Fixed to either side of a flat steel disc of 88 mm diameter, a pair of these gives a motor brake its grip: one rubs on a fixed iron face, the other on a steel plate that springs press with 380 N. Together they must give about 10 Nm, and still 4.5 Nm if dust or damp halves the friction. The disc has a toothed hole reaching 16.7 mm from its axis and turns inside fixed springs that leave a free radius of 45 mm; new, disc and linings stack to 11 mm, 5 mm of it steel, and the set is renewed at 9 mm. With two to a brake, 10,000 are needed a year.

Grip depends on friction and radius, not on area, so the lining is a narrow ring at the edge of the disc, from 32 to 44 mm radius. With a friction of 0.35 the two faces give 2 x 0.35 x 380 N x 0.038 m = 10.1 Nm, and 5 Nm at half that friction. A ring reaching in to 17 mm would have a mean radius of 30.5 mm and give only 4.1 Nm in the bad case.

The material is a phenolic friction resin, hot pressed from a weighed charge. It doesn't melt when the brake heats up. The pressure is low: 380 N on 2,770 mm2 is 0.14 MPa.

Each ring is 3 mm thick. When the set has worn evenly to 9 mm, 2 mm of lining is left on each side, so the steel never touches. Both edges slope by 0.2 mm over the thickness to let the ring out of its mould, and the wider face is glued.

The model, in OpenSCAD:

```openscad
// Brake lining.

$fn = 180;

LINING = 3;
DISC_R = 44;
LINING_R = 32;

// A solid of revolution about Z through (radius, z) corners.
module turned(points) {
    rotate_extrude()
        polygon(points);
}

turned([
    [LINING_R, 0],
    [DISC_R, 0],
    [DISC_R - 0.2, LINING],
    [LINING_R + 0.2, LINING]
]);
```
